This plate closes the top of a welded carriage and hangs it on a beam's way. Datum, in mm: x from the ram's centre plane, y rearward from the way's front face.

- Welded below: 60 mm square tubes at (±145, −63); back plate, y −33 to −21.
- Bearing pads: M12x1 studs at (±110, 10), up to 750 N each; 5 mm aligning pins at (±40, 10).
- Rear hooks: seat at y 41, M8 screws at x ±130 and ±160.
- M6 tie rods: (±213, −62).
- Cable arm: M8 at (±18, −15) and (±18, 22).
- Clamp lugs, welded on top: two, 8 thick, middles at x −194.5 and −175.5, y −10 to 38.
- Beam's end stops: 22 mm posts at y 10; the plate's ends, x ±225, strike them once the shock absorbers are spent.
- Fittings on top: M8 at (178, −70); M5 at (−126, −75), (−97, −17), (−55, 15), (−152, −82), (−152, −58).
- Guide shoes, x 60 to 114, y −93 to −38, lift out upward.
- The ram's stop, 100 wide, y −58.5 to −38.5, lands with 330 N; its way, in front of that, passes.

Two a year.

Nearly everything on the carriage meets here, so one flat plate with all its holes is simplest: S235, laser cut, welded in, then tapped and reamed so that welding can't shift the pad studs and pins.

The hooks set the thickness. Their M8 screws enter the rear edge, and 15 mm leaves 3.5 mm of steel on each side of the thread. The M12x1 studs get 15 mm of thread as well. Strength is ample: 750 N acts 31 mm from the back plate, and on a 100 mm strip that is 6 MPa.

The plate is 450 wide to take in the tie rods and to meet the beam's end stops; if it were narrower, the spent shock absorbers would take the blow in their place. Its front is open between the tubes, from x −115 to 115, so the shoes lift out. A tongue 116 wide stays in the middle and ends at y −52. The ram's stop lands on 13.5 mm of it, while the way passes 6.5 mm in front.

CAD program (build123d, mm):

```python
"""Top plate."""

from build123d import *

UP = (0, 0, 1)
DOWN = (0, 0, -1)
FRONT = (0, -1, 0)
SIDES = (-1, 1)
CLEAR = {3: 3.4, 4: 4.5, 5: 5.5, 6: 6.6, 8: 9, 10: 11, 12: 13.5, 16: 17.5}
PRESS = 0.02  # a dowel's hole and a bearing's seat are so much under size
WAY_T = 20
PAD_X = 145
PAD_SEAT = 21
PAD_PLATE_T = 12
EDGE_PAD_X = 110
PAD_PIN = 5
PAD_PINS = {"Top pad": (70, 12, 24), "Edge pad": (30, 7, 32)}  # stud to slot, face to the slot's floor, and length of the dowel
END_T = 15
CARRIAGE_W = 450
UPRIGHT = 60
UPRIGHT_X = 145
BACK_PLATE_Y = -PAD_SEAT - PAD_PLATE_T
CARRIAGE_FRONT, CARRIAGE_REAR = BACK_PLATE_Y - UPRIGHT, WAY_T + PAD_SEAT
STOP_TONGUE, NOTCH_Y = 116, -52
HOOK_SCREWS = (-15, 15)
TIE_ROD_AT = (213, -62)
ARM_SCREWS = [(x, y) for x in (-18, 18) for y in (-15, 22)]
SUPPORT_AT = (-97, -17)
VALVE_AT, VALVE_SCREWS = (-152, -70), (-12, 12)
FILTER_AT, SWITCH_AT = (-126, -75), (178, -70)
CARRIAGE_EARTH = (-55, 15)


def on(point, z=UP, x=None):
    """The place whose z axis, and x axis if given, point that way."""
    return Plane(point, x_dir=x, z_dir=z).location


def level(z, points):
    return [(x, y, z) for x, y in points]


def boss(d, length, along, points, mode=Mode.ADD):
    with Locations(*[on(p, along) for p in points]):
        Cylinder(d / 2, length, align=(Align.CENTER, Align.CENTER, Align.MIN), mode=mode)


def bore(d, depth, along, points):
    boss(d, depth, along, points, Mode.SUBTRACT)


def outline(corners, plane=Plane.XY):
    """A sketch through its corners; a third number is the radius of the arc that arrives there."""
    with BuildSketch() as sketch:
        with BuildLine():
            for a, b in zip(corners, corners[1:] + corners[:1]):
                RadiusArc(a[:2], b[:2], b[2]) if len(b) > 2 else Line(a[:2], b[:2])
        make_face()
    face = sketch.face()
    return plane * (face if face.normal_at().Z > 0 else -face)


def mirrored(corners):
    """The whole outline from its right half."""
    return corners + [(-x, y) for x, y in corners[::-1]]


TIE_RODS = [(s * TIE_ROD_AT[0], TIE_ROD_AT[1]) for s in SIDES]
EDGE_PADS = [(s * EDGE_PAD_X, WAY_T / 2) for s in SIDES]
HOOK_HOLES = [s * PAD_X + x for s in SIDES for x in HOOK_SCREWS]


def pad_pin_at(pad, side):
    return side * (EDGE_PAD_X - PAD_PINS[pad][0]), WAY_T / 2


def end_plate(rear, pad):
    """Closes the uprights and reaches past the way to the hooks; rear is its outline there. The shoes slide out through its notch."""
    edge, front, inner = CARRIAGE_W / 2, CARRIAGE_FRONT, UPRIGHT_X - UPRIGHT / 2
    notch = [(STOP_TONGUE / 2, NOTCH_Y), (STOP_TONGUE / 2, BACK_PLATE_Y), (inner, BACK_PLATE_Y), (inner, front)]
    extrude(outline(mirrored([*notch, (edge - 30, front), (edge, front + 20), *rear])), END_T)
    bore(CLEAR[6], END_T, UP, level(0, TIE_RODS))
    bore(8, 20, FRONT, [(x, CARRIAGE_REAR, END_T / 2) for x in HOOK_HOLES])
    bore(12, END_T, UP, level(0, EDGE_PADS))
    bore(PAD_PIN - PRESS, END_T, UP, level(0, [pad_pin_at(pad, s) for s in SIDES]))


with BuildPart() as top:
    end_plate([(CARRIAGE_W / 2, CARRIAGE_REAR)], "Top pad")
    bore(8, END_T, UP, level(0, ARM_SCREWS))
    bore(8, 9, DOWN, [(*SWITCH_AT, END_T)])
    bore(5, 9, DOWN, level(END_T, [FILTER_AT, SUPPORT_AT, CARRIAGE_EARTH] + [(VALVE_AT[0], VALVE_AT[1] + y) for y in VALVE_SCREWS]))

result = top.part
```
